At each end of a permanent-magnet rotor, a ring closes the core and offers a place to correct small unbalance. The datum is the core's end face.

- Shaft seat 22.04 mm; the ring must stay put without a key.
- The core's keyseat in the shaft is 4 mm wide, with its floor 9.2 mm from the axis, and runs on to 19 mm behind the core. The core's tongues, 3.9 mm wide, reach in to 9.5 mm.
- At the front end a shaft collar, 30 mm across, stands 5 mm from the core, and the ring fills that gap.
- The magnets' crowns lie on 40.6 mm. A 0.2 mm glass band is wound over them and laps 4 mm onto the ring.
- Stator bore 42 mm.
- Correction of about 2 g mm at each end, by adding putty of 2 g/cm³, reachable with the collar in place.
- It must not short the magnets' field from pole to pole.
- 2,000 a year, at 2,000 rpm and about 100 °C.

Steel would lead the field round the ends of the magnets, so the ring is brass. C360 turns and drills quickly from bar, which suits 2,000 a year.

The outside is 40.6 mm, level with the magnets' crowns, so the band runs on without a step. The thickness is 5 mm, to fill the gap at the collar, and covers the band's 4 mm lap. The 22 mm bore gives a press fit of 0.04 mm.

Eight blind holes of 3.5 mm lie on a 34 mm circle in the outer face. Their inner edges are 15.25 mm from the axis, just outside the collar's 15 mm, so they can be filled with the ring in place. Each is 2.8 mm deep before the drill's point and holds about 30 mm³, or 1 g mm of correction. Four neighbouring holes together give about 2.7 g mm. That is little, so the rotor must be built close to balance. As drawn it is not: the gap under the tongues and the open keyseat behind the core leave that side light by about 6 g mm at the front ring and 16 g mm at the rear, far more than the putty can make good. Before rotors are made, the shaft needs a second keyseat opposite the first, of the same width and depth, 40 mm long over its round ends and centred 26 mm inside the core's rear end face. It takes out about 2.2 g of steel at 10 mm from the axis, or 22 g mm. Its middle lies 77 mm from the front ring's putty and 30 mm from the rear ring's, so 6 g mm of that counts at the front and 16 g mm at the rear, which cancels the light side to within 0.2 g mm at each ring. It ends 6 mm inside the core, clear of the rear ring's seat, so the ring needs no change.

The part in FreeCAD (millimetres):

```python
"""Balance ring. Closes the core; its holes take the balancing putty"""

import FreeCAD as App
import Part
from FreeCAD import Vector
from math import cos, radians, sin, tan

EDGE = 0.3
POLES = 8
CORE_D = 34.6
CORE_BORE_D = 22
MAGNET_T = 3
ROTOR_D = CORE_D + 2 * MAGNET_T
BALANCE_T, BALANCE_PCD, BALANCE_HOLE_D, BALANCE_HOLE_L = 5, 34, 3.5, 2.8


def polar(r, angle):
    return r * cos(radians(angle)), r * sin(radians(angle))


BALANCE_HOLES = [polar(BALANCE_PCD / 2, 360 * (k + 0.5) / POLES) for k in range(POLES)]


def drilled_hole(d, depth):
    """From z = 0 downward, with the drill's point."""
    point = d / 2 / tan(radians(59))
    hole = Part.makeCylinder(d / 2, depth, Vector(0, 0, -depth))
    return hole.fuse(Part.makeCone(0, d / 2, point, Vector(0, 0, -depth - point)))


ring = Part.makeCylinder(ROTOR_D / 2, BALANCE_T).cut(Part.makeCylinder(CORE_BORE_D / 2, BALANCE_T))
ring = ring.makeChamfer(EDGE, [e for e in ring.Edges if isinstance(e.Curve, Part.Circle)])

hole = drilled_hole(BALANCE_HOLE_D, BALANCE_HOLE_L)
for x, y in BALANCE_HOLES:
    ring = ring.cut(hole.translated(Vector(x, y, BALANCE_T)))

result = ring
Part.show(result)
```
